- Hangs one rudder behind a boat's flat transom.
- Datum: the transom's face, at the middle height of the rudder's holder.
- The rudder's 8 mm stock stands upright, 39.5 mm behind the transom.
- The holder on the stock is 56 mm tall and swings 45° each way.
- The holder's 3 mm blade swings with it and passes behind the lower ear, its front edge 12 mm aft of the stock's axis.
- The holder turns between two flanged bushes, 10 mm outside and 5.5 mm long, each with a 15 mm flange 1 mm thick. The flanges carry the holder's ends.
- Four M4 bolts enter nuts in the transom, 12 mm to each side and 11 mm above and below the datum.
- Worst load: the blade jammed and the servo stalled. The tiller's pull then puts about 200 N sideways on the upper bush and 106 N on the lower; the force at the blade comes on top.
- Fresh water; the lower bush is at times submerged.
- 20 a year.

Two bushes in line, held off a flat wall, make a U. At 20 a year I laser-cut it from aluminium sheet and bend it twice. 5052-H32 bends without cracking and lasts in fresh water.

The inside of the U is 59 mm: the 56 mm holder, two 1 mm flanges and 0.5 mm of play at each end. With 3 mm sheet it is 65 mm over all.

The upper ear takes 200 N sideways, 39.5 mm from the transom. At its 40 mm wide root that is 7,900/(3·40²/6) ≈ 10 MPa. The back works harder: the same 7,900 N·mm twists it between the bend and the upper bolts, which makes 3·7,900/(40·3²) ≈ 66 MPa of shear if the transom gives no help. This sheet yields at about 110 MPa in shear, so it holds the tiller's pull 1.7 times over, and the blade's force has to fit into that margin. Towards the stock the ears narrow to 20 mm, with rounded corners, so that the blade clears the lower one by over 1 mm at 45°.

Bending never leaves two holes truly in line. The 10 mm seats are therefore drilled and reamed through both ears after it. The back has four 4.5 mm holes for the bolts.

The part in build123d (millimetres):

```python
"""Rudder bracket. x is upright on the boat, and z = 0 lies on the transom."""

from build123d import *

SIDES = (-1, 1)  # starboard, port
CLEAR = {3: 3.4, 4: 4.5, 5: 5.5}  # clearance holes, ISO 273


def facing(at, outward):
    """A place on a face, with z out of the material."""
    return Plane(at, z_dir=outward).location


HULL_L = 702.5
STOCK_Y = 742
STOCK_D = 8
STOCK_BUSH = (STOCK_D, 10, 5.5, 15, 1)
HOLDER_H = 56
HOLDER_PLAY = 0.5
BRACKET_T, BRACKET_W, BRACKET_NOSE, BRACKET_REACH = 3, 40, 10, STOCK_Y - HULL_L
BRACKET_H = HOLDER_H + 2 * (STOCK_BUSH[4] + HOLDER_PLAY + BRACKET_T)
BRACKET_BOLTS = [(s * 12, t * 11) for s in SIDES for t in SIDES]


def channel(width, height, t, length):
    """A U of sheet along y, with bends of one thickness inside."""
    with BuildPart() as u:
        with BuildSketch(Plane.XZ):
            with Locations((0, height)):
                RectangleRounded(width, 2 * height, 2 * t)
                RectangleRounded(width - 2 * t, 2 * height - 2 * t, t, mode=Mode.SUBTRACT)
            Rectangle(width, height, align=(Align.CENTER, Align.MIN), mode=Mode.INTERSECT)
        extrude(amount=length, both=True)
    return u.part


def bracket_ear():
    """An ear of the rudder bracket, aft of the transom."""
    with BuildSketch() as ear:
        Polygon((-BRACKET_W / 2, 0), (BRACKET_W / 2, 0), (BRACKET_W / 2, 16), (BRACKET_NOSE, BRACKET_REACH - 2), (BRACKET_NOSE, BRACKET_REACH + BRACKET_NOSE),
                (-BRACKET_NOSE, BRACKET_REACH + BRACKET_NOSE), (-BRACKET_NOSE, BRACKET_REACH - 2), (-BRACKET_W / 2, 16), align=None)
        fillet(ear.vertices().filter_by_position(Axis.Y, 1, 2 * BRACKET_REACH), 8)
    return ear.sketch


ear = Plane.YZ * bracket_ear()
with BuildPart() as bracket:
    add(channel(BRACKET_H, 2 * BRACKET_REACH, BRACKET_T, BRACKET_W))
    extrude(ear, BRACKET_H, both=True, mode=Mode.INTERSECT)
    with Locations(*[(z, x) for x, z in BRACKET_BOLTS]):
        Hole(CLEAR[4] / 2)
    with Locations(facing((0, 0, BRACKET_REACH), (1, 0, 0))):  # H7 seats of the bushes, in line
        Hole(STOCK_BUSH[1] / 2)

result = bracket.part
```
